A steel M4 x 0.7 screw turns in place and has to push a hardened steel cam along its axis. This part joins the two. It takes 165 N toward the front at every locking and 275 N at the drive's limit, with up to 0.1 N m of torque. It must not turn or shift in the cam.

Measure from the cam's rear inner face. The cam has a 6.5 mm hole that runs through to 5.7. From the rear, the hole is counterbored 9.1 across and 1 deep, and its inner edge is chamfered to 7.1. In front, there is free room up to 6.3. When the cam returns, this part's rear face meets a shoulder on the screw and ends the travel, so it must be flush with the cam's rear inner face. Grease is allowed. 500 a year.

Steel on steel would gall in a thread that slides under load, so this is phosphor bronze, turned and tapped in one chucking so that thread and seat run true.

It is 6 mm long, which gives 8.6 turns of thread. Each turn bears on about π × 3.545 × 0.38 = 4.2 mm², so 275 N makes 275 / 36 = 7.6 MPa.

The flange, 8.5 across and 1 thick, sits at the rear and fills the depth of the counterbore. The forward thrust therefore goes through a shoulder and not through the press fit: 275 N over the ring from 7.1 to 8.5 is 16 MPa. The rear face is flush with the cam and meets the screw's shoulder.

The body is turned to 6.525 for a press of 0.025 in the hole, which takes the torque. A slim chamfer at the front leads it in.

The model, in build123d:

```python
"""Nut. z points to the front; the cam's rear inner face, from which the brief measures, lies at z = 4.7."""

from build123d import *

LEAD_IN = 0.3
CAM_BACK = 4.7
NUT_D, NUT_PRESS, NUT_FLANGE_D, NUT_FLANGE_H, NUT_FRONT = 6.5, 0.025, 8.5, 1, 10.7
NUT_SEAT = CAM_BACK + NUT_FLANGE_H
SCREW_D = 4


def turned(profile):
    """The half section of a turned piece from (radius, z) points; a third number rounds that corner."""
    with BuildSketch() as section:
        Polygon(*[p[:2] for p in profile], align=None)
        for r, z, radius in (p for p in profile if len(p) == 3):
            fillet(section.vertices().sort_by_distance((r, z, 0))[0], radius)
    return Plane.XZ * section.sketch


NUT_R = (NUT_D + NUT_PRESS) / 2
NUT_PROFILE = [(SCREW_D / 2, NUT_FRONT), (NUT_R - LEAD_IN, NUT_FRONT), (NUT_R, NUT_FRONT - 2 * LEAD_IN), (NUT_R, NUT_SEAT), (NUT_FLANGE_D / 2, NUT_SEAT), (NUT_FLANGE_D / 2, CAM_BACK), (SCREW_D / 2, CAM_BACK)]

with BuildPart() as nut:
    revolve(turned(NUT_PROFILE), Axis.Z)

result = nut.part
```
